- Small strut that passes a coil spring's force to a clip's frame and so shuts the gate.
- Datum: gate hinge; z along the gate, x inward, gate shut.
- Frame end: half-round notch of 0.5 mm radius, centred at x 2.3, z 1.2, in a 2.85 mm tongue.
- Spring end: ground flat, centred at x 0, z 5.3; 4.5 mm outside, 2.7 mm inside, in a 4.7 mm bore.
- Between them the strut passes through a 3 mm slot in the gate.
- As the gate swings 46° the strut rocks at both ends, while the force rises from 34 to 54 N.
- No pin or fastener can be reached here.
- Damp and salt; 200,000 a year.

With nothing to pin it, the strut has to be held by its shape. It is a flat cross of stainless 304, blanked from 0.6 mm strip in one stroke.

The arm is 2.4 mm wide and passes through the 3 mm slot. Its end is tumbled to 0.2 mm radii and rocks in the notch. Shoulders 4.4 mm wide rest across the spring's end coil and still fit the 4.7 mm bore. They lie 4.7 mm from the notch's centre, which is the distance from notch to spring: √(2.3² + 4.1²).

A round-ended tail, 1.8 mm wide and 1.4 mm long, stands inside the spring and keeps the strut from slipping off while it rocks. About 55 N on 2.4 × 0.6 mm is 38 MPa. But the spring bears on one edge of the shoulders, 0.3 mm off the middle of the strip, and so bends the arm too: up to 55 × 0.3 = 16.5 N·mm on 2.4 × 0.6² / 6 = 0.144 mm³ is 115 MPa. Together that is about 153 MPa, still below the 205 MPa or so at which even soft 304 yields.

The model, in CadQuery:

```python
"""Spring pusher. A flat cross. Its end lies along the notch, its tail in the spring, and its shoulders rock on the spring without tilting it.
The origin is the notch's centre, not the gate hinge; x runs along the strut to the spring, y across its width, z through its thickness."""

from math import sqrt
import cadquery as cq

HORN_END = 1.2
NOTCH = (2.3, HORN_END)
PUSHER_T, PUSHER_W, SHOULDER_W, SHOULDER_H, TAIL_W, TAIL_L = 0.6, 2.4, 4.4, 1.2, 1.8, 1.4
PUSHER_END, PUSHER_END_R = 0.45, 0.2  # past the notch's centre; tumbled round
SPRING_Z = 5.3
LINK = cq.Vector(0, SPRING_Z) - cq.Vector(*NOTCH)  # the pusher, from the notch to the edge that rocks on the spring

shoulder = sqrt(LINK.Length ** 2 - (PUSHER_T / 2) ** 2)
shoulders = cq.Workplane("XY", origin=(shoulder - SHOULDER_H, 0, 0)).box(
    SHOULDER_H, SHOULDER_W, 2 * PUSHER_T, centered=(False, True, True)
)
tail = cq.Workplane("XY", origin=(shoulder, 0, 0)).slot2D(2 * TAIL_L, TAIL_W).extrude(PUSHER_T, both=True)
blank = (
    cq.Workplane("XY", origin=(-PUSHER_END, 0, 0))
    .box(PUSHER_END + shoulder, PUSHER_W, 2 * PUSHER_T, centered=(False, True, True))
    .union(shoulders)
    .union(tail)
    .edges("|Z")
    .filter(lambda corner: corner.Center().x < shoulder + 0.1)
    .fillet(PUSHER_T / 2)
)
tumbled = (
    cq.Workplane("XY", origin=(-PUSHER_END, 0, 0))
    .box(2 * shoulder, 2 * SHOULDER_W, PUSHER_T, centered=(False, True, True))
    .edges("|Y")
    .fillet(PUSHER_END_R)
)
pusher = blank.intersect(tumbled)

result = pusher
```
